- Job: slides into a car-charging plug and keeps it in its socket.
- A plastic rack, 9.6 mm long, is moulded round the rear end and drives the pin. Datum: the rack's front face, with the pin withdrawn.
- The pin runs in a 4.2 bore through the socket wall and through an O-ring for a 4 mm shaft.
- The socket's inner face lies 14.4 in front of the datum. Withdrawn, the pin must stay behind it; after 6 mm of travel it must reach at least 5 past it.
- Loads: 100 N sideways on the exposed end when someone pulls the lead; about 100 N along the pin from the drive, if the pin jams.
- The tip is exposed to rain and road salt.
- The plug's hole may be slightly out of line.
- Quantity: 20,000 a year.

Rain and salt reach the tip, and the O-ring needs a smooth surface, so the pin is stainless 304. It is cut from 4 mm wire and pointed in one blow. No metal is turned away, and the drawn surface runs in the seal.

The free part is 14 mm long. Withdrawn, it ends 0.4 mm behind the socket's face; after 6 mm of travel it stands 5.6 mm in. A 100 N pull at the middle of that length bends it to 100 x 2.8 / 6.28 = 45 MPa, which 304 bears easily.

A 0.6 mm chamfer helps the tip through the O-ring and into a plug that is slightly out of line.

The rear 8 mm lies in the rack. A rolled groove, 3.3 mm across and 1.8 mm wide, fills with plastic and keys the two together. Its shoulder has 4 mm², so 100 N presses the plastic with 25 MPa, about a quarter of what glass-filled nylon bears when damp. No head or cross hole is needed.

The part in OpenSCAD (millimetres):

```openscad
// Lock pin. z from the foot of the rack; the groove keys it in the nylon.

$fn = 96;

PIN_D = 4;
PIN_L = 22;
PIN_BURIED = 8;
PIN_LEAD = 0.6;
PIN_GROOVE_D = 3.3;
PIN_GROOVE = [3, 4.8];

module pin() {
    foot = PIN_BURIED - PIN_L;
    rotate_extrude()
        polygon([
            [0, foot],
            [PIN_D / 2 - PIN_LEAD, foot],
            [PIN_D / 2, foot + PIN_LEAD],
            [PIN_D / 2, PIN_GROOVE[0]],
            [PIN_GROOVE_D / 2, PIN_GROOVE[0]],
            [PIN_GROOVE_D / 2, PIN_GROOVE[1]],
            [PIN_D / 2, PIN_GROOVE[1]],
            [PIN_D / 2, PIN_BURIED],
            [0, PIN_BURIED]
        ]);
}

pin();
```
